Owners of a pool robot open this cover to take out the filter basket, and want to see through it how full the basket is. Heights are from the sloping deck, and lengths run forward from the hinge axis, which lies 9 mm up.

The opening reaches from 16 to 191 mm and is 251 mm wide, with a lip 1.5 mm high and 1.2 mm wide round it. Hinge blocks, 24 mm wide, stand 80 mm to each side and hold 4 mm pins. A latch 96 mm wide pivots on 3 mm pins at 201.5 mm, 8 mm up, and its 5 mm spring stands at 187 mm. The basket's top lies 5 mm below the deck, 219 mm wide, from 26 to 184 mm, and must be held down all round. The basket's two rails stand 117 to 120 mm to each side, from 29 to 113 mm, and rise 13.4 mm above the deck. Under the basket lies a foam seal, which the shut lid must squeeze by 1 mm. An air valve needs an 8 mm hole at 98 mm in a 2.5 mm wall. It lets the air out as the robot sinks, which weighs only 2.5 N in water once it is flooded. The pump's suction can reach 3.5 kPa. 20,000 a year.

To be seen through, the lid is moulded in clear polycarbonate in a polished tool. Suction is the main load. Taken as a flat strip 186 mm long and 2.5 mm thick, 3.5 kPa gives about 15 MPa. The lid rises in a dome to 21 mm, so the real figure is lower.

The walls stand outside the opening's lip. A separate skirt inside reaches down to 5 mm below the deck and presses on the basket's top all round, save for three narrow slits, so closing the lid also seats the basket.

Ears 4 mm thick stand just outside the hinge blocks, with 0.4 mm of side play and 4.25 mm holes for the pins. A bar runs along the rear edge between the two blocks. Two smaller ears in front carry the latch. Midway between them are a seat and a peg for its spring, and a pad for the latch to rest on.

Two 2 mm holes beside the valve's own hole let the air through.

Alone, they would empty only the space inside the skirt, and that only with the deck level. Air between a closed skirt and the outer walls couldn't reach the valve. With the deck level, about 0.19 litres would stay there and lift 1.9 N, most of the robot's 2.5 N. So the skirt has three slits, from its lower edge right up to the crown: one in the middle of the rear and one on each side, abreast of the valve. They are 3 mm wide at the crown and, with their draft, 3.5 mm at the lower edge.

The slits alone are not enough. When the robot is level, its deck climbs 16.5° to the rear, and the rear of the crown lies 21 mm above the valve. At least 0.12 litres would still stay there and lift 1.2 N. So the crown also has a plain 4 mm hole in the middle, 25 mm from the hinge axis, just behind the skirt. Air from inside the skirt reaches it through the rear slit. At 3.5 kPa it lets in about 0.07 m³ an hour, against the 17 m³ that the pump moves.

The model, in CadQuery:

```python
"""Lid. Z = 0 is the deck, and Y runs rearward up it, from 48 mm forward of the hinge axis."""

from math import cos, radians, sin, tan
import cadquery as cq

SIDES = (1, -1)
WALL = 2.5
DRAFT = 1
FINE_DRAFT = 0.6
SHUT_OFF = 4
ROOT_R = 0.7
HINGE_AT = (48, 9)
HINGE_X = 80
HINGE_WIDTH = 24
LID_EAR_X = (HINGE_X + HINGE_WIDTH / 2 + 0.4, HINGE_X + HINGE_WIDTH / 2 + 4.4)
LID_OUTLINE = (131, -148, 38, 48, 10)
LID_HEIGHT, LID_CURVES = 21, (16, 70, 13)  # how far in its dome curves at the sides, front and rear
LID_BAR_X, LID_BAR_THICK = 66, 2.2  # the bar between its hinges
VENT_Y = -50
SKIRT_SLIT = 3  # width at the crown
BLEED_D, BLEED_Y = 4, HINGE_AT[0] - 25  # plain hole behind the skirt, where the crown is highest on a level robot
LATCH_AT = (-153.5, 8)
LATCH_WIDTH = 96
HINGE_EAR_R, LATCH_EAR_R = 5, 3.6
LATCH_EAR_X = (LATCH_WIDTH / 2 - 7.4, LATCH_WIDTH / 2 - 3.4)
REST_Y, REST_Z, REST_WIDTH = LID_OUTLINE[1] - 0.6, (1.6, 3.4), 12  # the latch's stop, square and well under its pin
SPRING_Y, SPRING_SEATS = -139, (11.8, 19.8)
RIM = -5
TOP_OUTLINE = (109.3, -136.3, 22.4, 37, 9)


def lean(height, draft=DRAFT):
    return abs(height) * tan(radians(draft))


def boss(d, root, tip, y, draft=DRAFT):
    """Round boss, d across at its tip and wider at its root."""
    return cq.Solid.makeCone(d / 2 + lean(tip - root, draft), d / 2, tip - root, cq.Vector(0, y, root))


def grown(outline, by):
    half, front, rear, front_r, rear_r = outline
    return half + by, front - by, rear + by, front_r + by, rear_r + by


def plan(outline, z=0.0):
    """An outline as a wire at height z."""
    half, front, rear, front_r, rear_r = outline
    return (
        cq.Workplane("XY", origin=(0, 0, z))
        .moveTo(half - front_r, front)
        .radiusArc((half, front + front_r), -front_r)
        .lineTo(half, rear - rear_r)
        .radiusArc((half - rear_r, rear), -rear_r)
        .lineTo(rear_r - half, rear)
        .radiusArc((-half, rear - rear_r), -rear_r)
        .lineTo(-half, front + front_r)
        .radiusArc((front_r - half, front), -front_r)
        .close()
        .val()
    )


def drafted(outline, root, tip, draft=DRAFT):
    """Prism that has the outline at its root and narrows toward its tip (or widens, with a negative draft)."""
    wires = [plan(outline, root), plan(grown(outline, -lean(tip - root, draft)), tip)]
    return cq.Workplane(obj=cq.Solid.makeLoft(wires, True))


def drafted_block(x, y, root, tip, draft=DRAFT):
    """Block between pairs of coordinates at its root, drafted on all four sides."""
    width, depth = abs(x[1] - x[0]), abs(y[1] - y[0])
    narrower = 2 * lean(tip - root, draft)
    return (
        cq.Workplane("XY", origin=((x[0] + x[1]) / 2, (y[0] + y[1]) / 2, root))
        .rect(width, depth)
        .workplane(offset=tip - root)
        .rect(width - narrower, depth - narrower)
        .loft(ruled=True)
    )


def across(*points, half=260):
    """A side view (y, z), drawn right across the robot."""
    return cq.Workplane("YZ").polyline(points).close().extrude(half, both=True)


def lid_body(inset):
    """The lid as a solid: its walls rise in quarter ellipses to a flat crown."""
    half, front, rear, front_r, rear_r = LID_OUTLINE
    rows, first, last = [], -1.5 * bool(inset), 85
    for k in range(11):
        t = radians(first + (last - first) * k / 10)
        z = (LID_HEIGHT - inset) * sin(t) / sin(radians(last))
        side_in, front_in, rear_in = (inset + (curve - inset) * (1 - cos(t)) + z * tan(radians(DRAFT)) for curve in LID_CURVES)
        rows.append(plan((half - side_in, front + front_in, rear - rear_in, front_r - side_in, rear_r - inset), z))
    return cq.Workplane(obj=cq.Solid.makeLoft(rows))


def ear(x, pivot, r, wall, root):
    """An upright ear between two x, from the foot of a wall out to a round end over the pivot."""
    y, z = pivot
    way = 1 if y > root else -1
    view = (
        across((root, 0.2), (wall, 0.2), (y + way * (r + 0.3), z - r), (y + way * r, z + r), (root, z + r))
        .edges(cq.selectors.NearestToPointSelector((0, y + way * r, z + r)))
        .fillet(r - 0.2)
    )
    return view.intersect(drafted_block(x, (y - 30, y + 30), 0, z + r + 1, FINE_DRAFT))


def pin_hole(side, d, x, pivot):
    """Hole for a pin, right through the ear between two x."""
    return (
        cq.Workplane("YZ", origin=(side * (x[0] - 1), *pivot))
        .circle(d / 2)
        .extrude(side * (x[1] - x[0] + 2))
    )


top = LID_HEIGHT
skirt = grown(TOP_OUTLINE, -4.2)

lid = lid_body(0)
for side in SIDES:
    lid = lid.union(ear([side * x for x in LID_EAR_X], HINGE_AT, HINGE_EAR_R, LID_OUTLINE[2] - 0.3, LID_OUTLINE[2] - 4))
    lid = lid.union(ear([side * x for x in LATCH_EAR_X], LATCH_AT, LATCH_EAR_R, LID_OUTLINE[1] + 0.3, LID_OUTLINE[1] + 10))

# seat of the latch's spring
lid = lid.union(boss(8, 5, SPRING_SEATS[0], SPRING_Y)).union(boss(3.6, 5, SPRING_SEATS[0] + 3, SPRING_Y))

# pad that the latch rests on
rest_half = REST_WIDTH / 2 + 1
lid = lid.union(drafted_block((-rest_half, rest_half), (REST_Y, REST_Y + 5), 0, REST_Z[1] + 0.4, FINE_DRAFT))

rear, (y, z) = LID_OUTLINE[2], HINGE_AT
bar = (
    across((rear - 2, 0), (rear + 0.05, 0), (rear + 0.2, z - LID_BAR_THICK), (y, z - LID_BAR_THICK), (y, z), (rear - 3.5, z))
    .edges(cq.selectors.NearestToPointSelector((0, rear + 0.2, z - LID_BAR_THICK)))
    .fillet(ROOT_R)
)
lid = lid.union(bar.intersect(drafted_block((-LID_BAR_X, LID_BAR_X), (rear - 5, y + 5), 0, z, SHUT_OFF)))
lid = lid.cut(lid_body(WALL))

# the skirt that presses the basket's top onto its ledge, and the basket onto its seal
hoop = drafted(skirt, RIM, top, -FINE_DRAFT).cut(drafted(grown(skirt, -1.3), RIM, top, FINE_DRAFT))
below = cq.Workplane("XY", origin=(-120, -140, RIM)).box(240, 170, 1 - RIM, centered=False)
lid = lid.union(hoop.intersect(lid_body(WALL / 2).union(below)))

# slits through the skirt, in the middle of its rear and on both sides, let the air past it right under the crown
slit = SKIRT_SLIT / 2
for slit_x, slit_y in (
    ((-slit, slit), (0, skirt[2] + 2)),
    ((-skirt[0] - 2, skirt[0] + 2), (VENT_Y - slit, VENT_Y + slit)),
):
    lid = lid.cut(drafted_block(slit_x, slit_y, top - WALL, RIM - 1, -FINE_DRAFT))

lid = (
    lid.copyWorkplane(cq.Workplane("XY", origin=(0, 0, top + 1)))
    .pushPoints([(0, VENT_Y)])
    .hole(8, 6)
    .pushPoints([(s * 6.2, VENT_Y) for s in SIDES])
    .hole(2, 6)
    .pushPoints([(0, BLEED_Y)])
    .hole(BLEED_D, 6)
)

# holes for the hinge pins and the latch pins
for side in SIDES:
    lid = lid.cut(pin_hole(side, 4.25, LID_EAR_X, HINGE_AT)).cut(pin_hole(side, 3.25, LATCH_EAR_X, LATCH_AT))

result = lid
```
